The turning output of a robot joint: it carries the gear's torque to the next link. Distances run from the coupling face back toward the gear.
- Gear ring: 84.96 mm across, face at 10 mm. Sixteen M4 threads on a 77 mm circle, every 18° except at 0°, 90°, 180° and 270°.
- Next link: a 5 mm rim with a 111 mm bore. Ten M4 hexagon screws with 8 × 0.8 mm washers already stand in it, on a 100 mm circle, every 30° from 15° except 165° and 345°. Only a 5 mm gap behind the flange gives access to them. A 3.2 mm rim slot at 0° takes an M3 locating screw, 2.2 mm from the face.
- Wire-tube hub: disc 31.6 × 2.5 mm, neck 17.96 mm, four M2 screws on a 25.2 mm circle at 0°, 90°, 180° and 270°.
- A plastic seal ring, 114.8 to 117.2 mm across, rubs on the gear side at 5.9 mm.
- 311 N m; 6,000 a year.

The coupling screws cannot be inserted through a 5 mm gap, so the flange has to pass over them. Ten keyholes do that: each 8.5 mm opening clears a washer, and an 8° twist brings the shank into a 4.5 mm slot. The washers then lie in a track 0.8 mm deep, flush with the surface, on 5.4 mm of metal. At 311 N m each screw has to hold 620 N by friction.

The part is turned from 6061-T6 and milled. The centre is 10 mm thick, with a shallow pilot round the gear's ring and sixteen counterbored holes, so no head stands above the coupling face. A recess takes the wire tube's hub.

A 110.9 mm spigot centres the next link. Behind it a lip 0.8 mm thick runs all round, over the rim's slot, and gives the seal ring an unbroken track. Hard anodising protects that track from wear.

CAD program (build123d, mm):

```python
"""Large flange."""

import math
from functools import cache
from build123d import *

PITCH = {2: 0.4, 2.5: 0.45, 3: 0.5, 4: 0.7, 6: 1, 8: 1.25}
CLEAR = {2: 2.4, 2.5: 2.9, 3: 3.4, 4: 4.5, 8: 9}
EASY = 0.05
RIM_DEPTH = 5  # of the rim that centres a flange
KEY_HEIGHT = 2.2
KEY_DEPTH = 7
CAM_GAP = 1.7
RING_LAP = 0.5  # of the sliding ring on the housing's nose; pushed right back, it leaves the whole seam open for the spanner
LIP_GAP, LIP, LIP_STEP = 0.1, 0.8, 0.3  # a flange's lip: clear of the rim, its thickness, and the step that centres the sliding ring
SPANNER_LANE = 5
RING_TRACK = RIM_DEPTH + LIP_GAP + LIP  # from the coupling face
HEAD_SEAT = RING_TRACK + LIP_STEP  # the washers' tops
NOSE = LIP_STEP + SPANNER_LANE + RING_LAP  # of a housing: as long as the sliding ring
LINING = 0.5  # on each face of the brake wheel
BRAKE_SHIM = 0.5
PIN_GAP = 0.6
SOLENOID_DROP = 2.5  # of its bosses under the others
ENCODER_BOARD = 1
BOARD_GAP = 8


class Module:
    """The sizes that follow from those of a module."""

    def __init__(m):
        m.mouth = -m.front - NOSE
        m.face = m.mouth - SPANNER_LANE - HEAD_SEAT  # the output flange's face
        m.keyhole_plate = HEAD_SEAT - m.washer
        m.ring_r = m.band_r + 1.4  # outside of the sliding ring and of the lip that it runs on
        m.side = Plane((m.branch - RIM_DEPTH, 0, 0), x_dir=(0, 0, 1), z_dir=(1, 0, 0)).location  # the branch's face
        m.gear_front = m.face + m.flange_centre
        m.gear_back = m.gear_front + m.gear_length
        m.register_r = m.spline_r - 1  # the bore of the hat's brim
        m.cam_z = m.gear_front + CAM_GAP
        m.rib_front = m.gear_back + m.web
        m.seal_z = m.gear_back + 1
        m.spring_z = m.seal_z + m.seal_width + 0.5
        m.front_bearing = m.spring_z + m.wave_spring
        m.deck = m.rib_back + m.bearing_width + m.web  # top of the rear plate's bosses
        m.hub_top = m.rib_back + m.bearing_width + 2
        m.retainer_screw_r, m.retainer_r = m.bearing_r + 2.5, m.bearing_r + 6
        m.solenoid_z = m.deck - SOLENOID_DROP
        m.pin_z = m.solenoid_z + m.solenoid[2] / 2
        m.star_z = m.pin_z - m.star_thickness / 2
        m.guide_r = m.star_r + PIN_GAP
        m.lining_r = m.star_root - 1
        m.pressure_z = m.star_z + m.star_thickness + LINING
        m.shim_z = m.pressure_z + m.pressure_plate + m.brake_spring
        m.clip_z = m.shim_z + BRAKE_SHIM
        m.encoder_z = m.deck + m.spacer
        m.code_top = m.encoder_z - 1.5
        m.shaft_end = m.code_top - 4.5
        m.board_z = m.encoder_z + ENCODER_BOARD + BOARD_GAP
        m.post_top = m.deck + m.post
        m.plug_r = m.lead_r + 2.5  # of the motor's and the brake's plug
        m.rib_angles = [(k + 0.5) * 360 / m.ribs for k in range(m.ribs)]


class Large(Module):
    name = "Large"
    r, nose_r, branch_r, blend = 60, 59.2, 58, 3  # barrel, barrel ahead of its arched step, branch, fillet between them
    front, branch, bevel = 60.5, 68, 2
    step_z, arch, arch_lift = -62, 27.5, 5  # the step: under the branch, and how much higher on the flanks and on the back
    rim_z, cap_top, cap_r, cap_wall, cap_edge, cap_draft = 46, 78, 57.5, 2.5, 6, 2.5
    band_r, spigot_r, flange_centre = 57.2, 55.5, 10
    washer_d, washer = 8, 0.8  # a coupling screw's captive washer: ISO 10673, type S
    bolt, bolt_r, bolt_length, bolt_thread, keyhole, twist = 4, 50, 14, 10.5, 8.5, 8
    bolt_angles = (15, 45, 75, 105, 135, 195, 225, 255, 285, 315)
    face_angles = tuple(range(15, 360, 30))  # the branch's threads, which serve a flange or a collar
    boss = (6.2, 7.6)  # a screw boss's width at the ring and at the rim
    face_rings, face_rib, face_depth, face_turn, pocket_corner, window = (19, 41), 2.6, 32, 15, 1.8, 15
    # Strain-wave unit, hat type, size 25
    gear_r, spline_r, cup_r, gear_length, tooth_width, ratio = 55, 42.5, 31.5, 34, 10, 121
    gear_screw_r, gear_screw_length, flange_screw_r, flange_screw_length = 51, 35, 38.5, 12
    flange_screw_angles = tuple(angle for angle in range(0, 360, 18) if angle % 90)
    ribs, rib_width, rib_back, wall, web = 12, 6.8, 20, 4.8, 4
    stator_r, rotor_r, stack, end_turns = 47, 28, (-13, 9), 6
    shaft_r, shaft_bore, cam_seat_r, rotor_seat_r = 12.5, 15, 11, 14
    bearing, bearing_r, bearing_split, bearing_width, wave_spring, waves = "6805", 18.5, 14.4, 7, 1, 4
    seal_r, seal_width, clip_groove, clip = 16, 4, 11.95, 1.2  # circlip groove to DIN 471
    tube_r, tube_bore_r, hub_r, hub_screw_r, grommet_bore = 7, 5.5, 16, 12.6, 5.2
    star_r, star_root, star_thickness, star_teeth = 23, 19, 2, 4
    # 150 N on two linings of friction 0.3 to 0.4: the wheel slips at 1.35 to 1.8 N m. The joint holds 163 N m or more against 102 of weight,
    # and, driven back through a gear of 70%, takes 311 at most, under the gear's limit of 395
    brake_spring, brake_strip, brake_preload, brake_washer_r, shim_r = 1.3, 0.4, 0.8, 16.5, 17.5
    pressure_plate, tail_flat = 1.5, 1
    solenoid, solenoid_r, pin_d, stroke = (20, 16, 13), 30.5, 4, 3.2  # frame: long, wide, high
    guide, guide_bush_d = (6, 14), 7  # the lug that carries the brake pin: long, wide
    code_r, spacer_r, spacer, post, post_r, board_r = (13.5, 21), 32, 20, 40, 49, 52
    motor_code, output_code = (32, 1.5, "inner"), (32, 1.28, "outer")  # a disc's master track: pole pairs, pole width
    post_angles, plate_screw_angles = (45, 135, 225, 315), (75, 165, 255, 345)
    lead_r, lead_window, encoder_plug, socket_x, socket_y = 36, (15, 11), 335, 27, 5.5


class Small(Module):
    name = "Small"
    r, nose_r, branch_r, blend = 38.5, 37.8, 37.5, 4
    front, branch, bevel = 42, 48.5, 0
    step_z, arch, arch_lift = -43, 16.5, 5
    rim_z, cap_top, cap_r, cap_wall, cap_edge, cap_draft = 33, 61, 37.6, 2, 1.5, 1.5
    band_r, spigot_r, flange_centre = 36.4, 35.5, 8
    washer_d, washer = 6, 0.6
    bolt, bolt_r, bolt_length, bolt_thread, keyhole, twist = 3, 31, 12, 8, 6.8, 10
    bolt_angles = face_angles = (30, 60, 90, 120, 150, 210, 240, 270, 300, 330)
    boss = (5.4, 6.4)
    face_rings, face_rib, face_depth, face_turn, pocket_corner, window = (12, 25), 1.8, 18, 0, 1.2, 13
    # Strain-wave unit, hat type, size 14
    gear_r, spline_r, cup_r, gear_length, tooth_width, ratio = 35, 25, 18, 23.5, 6, 101
    gear_screw_r, gear_screw_length, flange_screw_r, flange_screw_length = 32, 25, 22, 10
    flange_screw_angles = (15, 75, 105, 165, 195, 255, 285, 345)
    ribs, rib_width, rib_back, wall, web = 8, 6, 14, 3.6, 3
    stator_r, rotor_r, stack, end_turns = 28.5, 15, (-10, 5), 5
    shaft_r, shaft_bore, cam_seat_r, rotor_seat_r = 7.5, 11, 7, 8.5
    bearing, bearing_r, bearing_split, bearing_width, wave_spring, waves = "6802", 12, 8.95, 5, 1, 3
    seal_r, seal_width, clip_groove, clip = 10.5, 3, 7.15, 1  # circlip groove to DIN 471
    tube_r, tube_bore_r, hub_r, hub_screw_r, grommet_bore = 5, 3.5, 13.5, 10.2, 3.6
    star_r, star_root, star_thickness, star_teeth = 15.5, 12.5, 1.5, 4
    # 38 N on two linings of friction 0.3 to 0.4: the wheel slips at 0.22 to 0.29 N m. The joint holds 22 N m or more against 8.5 of weight,
    # and, driven back through a gear of 70%, takes 42 at most, under the gear's limit of 70
    brake_spring, brake_strip, brake_preload, brake_washer_r, shim_r = 0.9, 0.2, 0.5, 10.5, 10.5
    pressure_plate, tail_flat = 0.8, 0.6
    # At full speed a gap is open for 3.5 ms; 0.26 N brings the pin onto a square flank in that time, and its spring has 0.6
    solenoid, solenoid_r, pin_d, stroke = (12, 11, 9), 20, 3, 2.5
    guide, guide_bush_d = (3.5, 10), 5
    code_r, spacer_r, spacer, post, post_r, board_r = (11.5, 18), 22.5, 16, 32, 31.5, 34
    motor_code, output_code = (32, 1.28, "inner"), (16, 1.5, "inner")
    post_angles, plate_screw_angles = (60, 180, 300), (22.5, 157.5, 202.5, 337.5)
    lead_r, lead_window, encoder_plug, socket_x, socket_y = 22.5, (12, 7.6), 325, 17, 3.9


LARGE, SMALL = Large(), Small()
HUB_DISC = 2.5
HUB_SCREW_ANGLES = (0, 90, 180, 270)
FACE_GROOVE = (26.3, 1, 0.3)  # round the screws in a wrist flange's face: radius, wide, deep


def tan(degrees):
    return math.tan(math.radians(degrees))


def polar(r, angle, z=0):
    return (r * math.cos(math.radians(angle)), r * math.sin(math.radians(angle)), z)


def circle_of(r, angles, z=0, down=False):
    """Places round the z axis; with down, their own z points the other way."""
    return [Rot(0, 0, a) * Pos(r, 0, z) * Rot(180 * down, 0, 0) for a in angles]


def half_section(corners):
    """A sketch through (r, z) corners; a third number chamfers that corner, or rounds it if negative."""
    with BuildSketch(Plane.XZ) as sketch:
        Polygon(*[corner[:2] for corner in corners], align=None)
        for r, z, size in (corner for corner in corners if len(corner) == 3):
            vertex = sketch.vertices().sort_by_distance((r, z, 0))[0]
            chamfer(vertex, size) if size > 0 else fillet(vertex, -size)
    return sketch.sketch


def turned(corners):
    with BuildPart() as piece:
        revolve(half_section(corners), Axis.Z)
    return piece.part


def ring(inner, outer, low, high):
    return turned([(inner, low), (outer, low), (outer, high), (inner, high)])


def drill_depth(d, depth):
    """How deep the tap drill's full diameter goes under a thread of that depth."""
    return depth + 2 * PITCH[d]


@cache
def tapped(d, depth):
    """A blind tapped hole from z = 0 downward, with its core hole and drill point."""
    core, end = (d - PITCH[d]) / 2, drill_depth(d, depth)
    return turned([(0, 0), (0, -end - core * tan(20)), (core, -end), (core, -depth), (d / 2, -depth), (d / 2, 0)])


def keyholes(m):
    """Each screw head passes a round opening, and a short twist takes its shank to the end of the slot."""
    with BuildSketch() as sketch:
        for angle in m.bolt_angles:
            with BuildLine(mode=Mode.PRIVATE) as path:
                CenterArc((0, 0), m.bolt_r, angle, m.twist)
            SlotArc(path.edge(), CLEAR[m.bolt])
        with Locations(*[polar(m.bolt_r, angle + m.twist) for angle in m.bolt_angles]):
            Circle(m.keyhole / 2)
    return sketch.sketch


def key_place(r):
    """The locating screw's line, at radius r of a coupling."""
    return Pos(r, 0, KEY_HEIGHT) * Rot(0, 90, 0)


def flange_section(m):
    """From the coupling face: spigot, lip, and the pilot round the gear's circular spline.
    The lip roofs the rim's slot and the locating screw, and is the sliding ring's unbroken track."""
    pilot, under, step = m.flange_centre + 2, RIM_DEPTH + LIP_GAP, m.band_r - 0.1
    return [(m.hub_r, 0, 0.3), (m.spigot_r - EASY, 0, 0.4), (m.spigot_r - EASY, under), (m.ring_r, under), (m.ring_r, RING_TRACK),
            (step, RING_TRACK), (step, HEAD_SEAT), (m.spline_r + 1, HEAD_SEAT), (m.spline_r + 1, pilot, 0.2), (m.spline_r, pilot, 0.3),
            (m.spline_r, m.flange_centre), (m.tube_r + 2, m.flange_centre, 0.3), (m.tube_r + 2, HUB_DISC, 0.4), (m.hub_r, HUB_DISC)]


def washer_track(m):
    """The radii between which the coupling screws' washers lie sunk."""
    return m.bolt_r - m.keyhole / 2 - 0.15, m.bolt_r + m.keyhole / 2 + 0.15


m = LARGE

with BuildPart() as piece:
    revolve(half_section(flange_section(m)), Axis.Z)
    add(ring(*washer_track(m), m.keyhole_plate, HEAD_SEAT), mode=Mode.SUBTRACT)
    extrude(keyholes(m), m.keyhole_plate, mode=Mode.SUBTRACT)
    if m is SMALL:
        r, wide, deep = FACE_GROOVE
        add(ring(r - wide / 2, r + wide / 2, 0, deep), mode=Mode.SUBTRACT)
    with Locations(*circle_of(m.flange_screw_r, m.flange_screw_angles, down=True)):
        CounterBoreHole(CLEAR[m.bolt] / 2, m.bolt, m.bolt + 0.4, m.flange_centre)
    with Locations(*circle_of(m.hub_screw_r, HUB_SCREW_ANGLES)):
        Hole(1)
    add(key_place(m.spigot_r) * tapped(3, KEY_DEPTH), mode=Mode.SUBTRACT)

result = piece.part
```
